A hand trainer is anchored to the patient's forearm by this cuff, which also houses the stop button and supply socket. 100 a year.

Datum: the forearm's axis, x from the wrist toward the elbow. Heights are measured toward the back of the arm.
- Arm: 54 mm across up to x 72, 70 mm from x 98, with 3 mm of foam round it.
- Two wrist rods end in round blocks, 9 mm across and 18 mm long, centred at x 50, 32 mm above the axis and 18.5 mm to each side. Each is tapped M2 twice on the side toward the arm, at x 50.5 and 56.
- Stop button: its contacts are 20 mm square and reach 34 mm below the outer face of a 3 mm lid. The button sits at x 104. The lid is 42 by 32 mm, centred at x 110, and takes four 2.2 mm tapping screws, 36 mm apart along the arm and 24 mm across it.
- Supply socket: M12 neck with flats 11 mm apart, reaching 12 mm in from the wall's outer face.
- Cable: 3 mm thick, through a grommet for a 6 mm hole in a 1.5 mm panel.
- Two straps, 25 mm wide and 1.2 mm thick, at x 57 and 114.

Each rod may pull with 40 N. The arm goes in from below and lies on a table, rolled 43° from palm down, with the little finger's side lower.

The arm enters from below, so the cuff is a half shell of 188°. As the arm lies rolled, the shell reaches 128° from the back of the arm round the thumb's side, but only 60° round the little finger's; the mouth then faces within 9° of straight down. Its mouth is nearly 60 mm wide at the narrow end, so a 54 mm arm goes in, and the 2.5 mm wall can spring open for a thicker one.

The bore is 30 mm in radius at the wrist end and 38 mm at the elbow end, with a cone between, which leaves room for the foam. The shell is 96 mm long.

Sintered PA12 lets the shell, rod cradles and electrical box be one piece. The blocks lie in cradles and are held by screws from inside, with heads sunk below the foam.

The box stands on the back of the arm, where a hand finds the button. Its rim is 78 mm above the axis, so the contacts end about 7 mm above its floor, with room for wires. The socket's hole has flats against turning. The opposite wall is thinned to 1.5 mm for the grommet, and a saddle behind it takes a cable tie.

The straps pass through slots 12° in from the edges.

The model, in FreeCAD:

```python
"""Forearm cuff."""

import math
import FreeCAD as App
import Part
from FreeCAD import Vector

M2_CLEAR = 2.4
BRACE_Y = 18.5
BRACE_Z = 32
BLOCK_X = 50
BLOCK_L = 18
BLOCK_D = 9
BLOCK_SCREWS = (0.5, 6)
CRADLE = 1.5
ARM_R = 27
LINER_T = 3
SLEEVE_T = 2.5
REAR_ARM_R, FLARE = 35, (72, 98)  # the cuff widens with the forearm
SLEEVE_X, SLEEVE_L, SLEEVE_ANGLES = 37, 96, (-128, 60)  # a half shell, which springs open for a thicker arm
ARM_STRAP_W = 25
ARM_STRAP_T = 1.2
ARM_SLOT_IN = 12
POD_X = 110
POD_L = 44
POD_W = 32
POD_TOP = 78
POD_WALL = 2
POD_SCREWS = ((-18, -12), (-18, 12), (18, -12), (18, 12))
JACK_Z = 51
JACK_D = 12
JACK_FLATS = 11
GROMMET_PANEL, SUPPLY_CABLE_D, TIE_BEHIND, SADDLE_D, SADDLE_L = 1.5, 3, 7, 2, 7.5
SLEEVE_R, REAR_SLEEVE_R = ARM_R + LINER_T, REAR_ARM_R + LINER_T
ARM_STRAPS = {"Forearm strap": (57, SLEEVE_R), "Rear forearm strap": (114, REAR_SLEEVE_R)}


def placement(x=0, y=0, z=0, axis=Vector(0, 0, 1), angle=0):
    return App.Placement(Vector(x, y, z), App.Rotation(axis, angle))


def placed(shape, place):
    return shape.transformed(place.toMatrix())


def centred_box(length, width, height):
    return Part.makeBox(length, width, height, Vector(-length / 2, -width / 2, -height / 2))


def profile(corners):
    """A face in the XZ plane, from its (x, z) corners."""
    points = [Vector(x, 0, z) for x, z in corners]
    return Part.Face(Part.makePolygon(points + points[:1]))


def turned(*half_section):
    """A round piece about Z, from its (radius, z) corners."""
    return profile(half_section).revolve(Vector(0, 0, 0), Vector(0, 0, 1), 360)


BRACE_R, BRACE_ANGLE = math.hypot(BRACE_Y, BRACE_Z), math.degrees(math.atan2(BRACE_Y, BRACE_Z))


def round_arm(angle, x=0, radius=0):
    """A place on the forearm, z outward; the angle runs from its back toward the little finger."""
    return placement(axis=Vector(1, 0, 0), angle=-angle) * placement(x, 0, radius)


def arm_band(corners, start, end):
    """A sector round the forearm, from its (x, radius) corners."""
    return placed(profile(corners), round_arm(end)).revolve(Vector(0, 0, 0), Vector(1, 0, 0), end - start)


def block_place(side):
    return round_arm(side * BRACE_ANGLE, BLOCK_X, BRACE_R) * placement(axis=Vector(0, 1, 0), angle=90)


def block_screws():
    return [round_arm(side * BRACE_ANGLE, BLOCK_X + x, SLEEVE_R + 0.1) * placement(axis=Vector(1, 0, 0), angle=180)
            for side in (-1, 1) for x in BLOCK_SCREWS]


def jack_place():
    return placement(POD_X + POD_L / 2 - 1, 0, JACK_Z, Vector(0, 1, 0), 90)


def pod_exit():
    return placement(POD_X - POD_L / 2 + 1, 0, REAR_SLEEVE_R + 8, Vector(0, 1, 0), -90)


def pod_block(length, width, radius, bottom):
    """A block with rounded corners, from the pod's top down."""
    height = POD_TOP - bottom
    block = Part.makeBox(length, width, height, Vector(POD_X - length / 2, -width / 2, bottom))
    return block.makeFillet(radius, [e for e in block.Edges if e.BoundBox.ZLength > height - 0.01])


start, end = SLEEVE_ANGLES
inside = [(SLEEVE_X, SLEEVE_R), (FLARE[0], SLEEVE_R), (FLARE[1], REAR_SLEEVE_R), (SLEEVE_X + SLEEVE_L, REAR_SLEEVE_R)]
bore = placed(turned((0, SLEEVE_X), *[(r, x) for x, r in inside], (0, SLEEVE_X + SLEEVE_L)),
              placement(axis=Vector(0, 1, 0), angle=90))
bed_w = ARM_STRAP_W + 1.5
beds = []
for x, r in ARM_STRAPS.values():
    section = [(x - bed_w / 2, r - 1), (x + bed_w / 2, r - 1),
               (x + bed_w / 2, r + ARM_STRAP_T), (x - bed_w / 2, r + ARM_STRAP_T)]
    beds.append(arm_band(section, start - 1, start + ARM_SLOT_IN))
    beds.append(arm_band(section, end - ARM_SLOT_IN, end + 1))

cuff = arm_band(inside + [(x, r + SLEEVE_T) for x, r in inside[::-1]], start, end)
cuff = cuff.makeFillet(4, [e for e in cuff.Edges if abs(e.Length - SLEEVE_T) < 0.01])
for side in (1, -1):
    height = SLEEVE_T + CRADLE
    block = Part.makeBox(BLOCK_L, BLOCK_D, height, Vector(-BLOCK_L / 2, -BLOCK_D / 2, -height))
    cuff = cuff.fuse(placed(block, round_arm(side * BRACE_ANGLE, BLOCK_X, BRACE_R - BLOCK_D / 2 + CRADLE)))
for side in (1, -1):
    cuff = cuff.cut(placed(Part.makeCylinder(BLOCK_D / 2, BLOCK_L, Vector(0, 0, -BLOCK_L / 2)), block_place(side)))

# the pod for stop button and supply socket
cuff = cuff.fuse(pod_block(POD_L - 2, POD_W, 5, SLEEVE_R - 6))
floor = REAR_SLEEVE_R + SLEEVE_T - 0.5
pocket = pod_block(POD_L - 2 - 2 * POD_WALL, POD_W - 2 * POD_WALL, 3, floor)
for x, y in POD_SCREWS:
    pocket = pocket.cut(Part.makeCylinder(3, POD_TOP - floor, Vector(POD_X + x, y, floor)))
cuff = cuff.cut(pocket)
cuff = cuff.cut(bore).removeSplitter()
for x, y in POD_SCREWS:
    cuff = cuff.cut(Part.makeCylinder(0.88, 8, Vector(POD_X + x, y, POD_TOP - 8)))

# its flats keep the socket from turning
depth = POD_WALL + 0.5
jack = Part.makeCylinder(JACK_D / 2 + 0.2, depth, Vector(0, 0, -depth))
jack = jack.common(centred_box(2 * JACK_D, JACK_FLATS + 0.3, 4 * depth))
cuff = cuff.cut(placed(jack, jack_place()))

cuff = cuff.cut(placed(Part.makeCylinder(3, depth, Vector(0, 0, -depth)), pod_exit()))
# the wall is thinned to the grommet's groove
groove = Part.makeCylinder(5.2, POD_WALL - GROMMET_PANEL, Vector(0, 0, -POD_WALL))
cuff = cuff.cut(placed(groove, pod_exit()))
# the supply cable is tied to this saddle
saddle = Part.makeCylinder(SADDLE_D / 2, SADDLE_L, Vector(0, 0, -SADDLE_L / 2))
for z in (SADDLE_L / 2 - SADDLE_D, -SADDLE_L / 2):
    saddle = saddle.fuse(Part.makeBox(4.5, SADDLE_D, SADDLE_D, Vector(-4.5, -SADDLE_D / 2, z)))
saddle = saddle.removeSplitter()
cuff = cuff.fuse(placed(saddle, pod_exit() * placement(-(SUPPLY_CABLE_D + SADDLE_D) / 2, 0, -TIE_BEHIND)))

for angle in (start + ARM_SLOT_IN, end - ARM_SLOT_IN):
    for band in ARM_STRAPS.values():
        cuff = cuff.cut(placed(centred_box(bed_w, ARM_STRAP_T + 1, 3 * SLEEVE_T), round_arm(angle, *band)))
for bed in beds:  # under the bars the straps lie flush with the bore
    cuff = cuff.cut(bed)

screw = turned((0, 1), (2.25, 1), (2.25, 0), (M2_CLEAR / 2, M2_CLEAR / 2 - 2.25),
               (M2_CLEAR / 2, -SLEEVE_T - CRADLE), (0, -SLEEVE_T - CRADLE))
for place in block_screws():
    cuff = cuff.cut(placed(screw, place))

result = cuff.removeSplitter()
Part.show(result)
```
